The raised end of a rail cart is a welded box, with batteries on the left and controls on the right. Design its floor. Positions count from the centre line (right is plus) and rearward from the front wall's outer face.

- Front wall 6 mm thick; side walls with outer faces at ±660; rear wall from 517 to 525 and 1,350 mm wide; partition 4 mm thick at −62. All stand on the floor and are welded to it, in the battery room from outside only.
- Nothing may stand out behind the rear wall.
- Battery tray, 566 × 462 mm, centred at −367, 261; 196 kg of batteries.
- Six spacer posts with M6 studs 10 mm long, at 15, 365 and 605, in rows 140 and 450. They carry a plate of switchgear.
- The floor's top lies 62 mm above the workshop floor. Nothing may hang from its underside.
- Outer edges are within reach of hands. 30 a year.

Welding from outside needs a ledge beyond the walls. The floor therefore stands out 6 mm in front and 15 mm at each side, and ends flush with the rear wall. So the battery room's rear seam has no ledge, and the 0.5 mm edge break alone would leave it hardly more than 0.5 mm of weld once that is ground flush. The floor's upper rear edge therefore has a 4 mm bevel at 45 degrees from the left end to the partition; the weld fills the bevel and is ground flush. The other 4 mm of the rear wall's thickness still stand on the floor.

The batteries do not set the thickness. Their 1.9 kN over a 511 mm span bends a strip as wide as the tray with 123 N m, which is only 9 MPa in 12 mm plate. The posts make use of that thickness: their 10 mm studs thread in fully and still end inside the plate, so no nut hangs below to catch on the workshop floor. The six holes go right through, are tapped from below and are countersunk there.

It is one laser-cut piece of S235, 1,350 × 531 mm, which welds readily to the walls. The front corners are rounded to 4 mm and, but for the bevel, the outline is broken by 0.5 mm on both faces.

The part in CadQuery (millimetres):

```python
"""Box floor. Its underside is z = 0, and y = 0 lies 15 mm in front of the front wall's outer face."""

import cadquery as cq

WIDTH = 1350
BOX_END = 540
MEDIUM = 12
EDGE_BREAK = 0.5  # ground at 45 degrees on the cut edges that a hand meets
INSET, FLOOR_LIP, BOX_CORNER_R = 15, 6, 4  # the floor stands out beyond the side walls by the inset, but in front only by the lip
PLATE_POSTS = [(x, y) for x in (15, 365, 605) for y in (155, 465)]
PARTITION_X = -60  # face toward the controls
SEAM_BEVEL = 4  # for the battery room's rear seam, which is welded from outside and ground flush

front = INSET - FLOOR_LIP
floor = (
    cq.Workplane("XY", origin=(0, front, 0))
    .box(WIDTH, BOX_END - front, MEDIUM, centered=(True, False, False))
    .edges("|Z").edges("<Y").fillet(BOX_CORNER_R)
    .faces("|Z").edges().chamfer(EDGE_BREAK)
    .faces(">Z").workplane(origin=(0, 0, MEDIUM))
    .pushPoints(PLATE_POSTS).hole(6)
)
floor = (
    floor.faces("<Z").edges("%CIRCLE").filter(lambda e: e.IsClosed())
    .chamfer(EDGE_BREAK)  # the threads' open ends
)
bevel = (
    cq.Workplane("YZ", origin=(PARTITION_X, 0, 0))
    .polyline([(BOX_END - SEAM_BEVEL, MEDIUM), (BOX_END, MEDIUM - SEAM_BEVEL), (BOX_END, MEDIUM)])
    .close()
    .extrude(-WIDTH / 2)  # from the partition out past the left end
)

result = floor.cut(bevel)
```
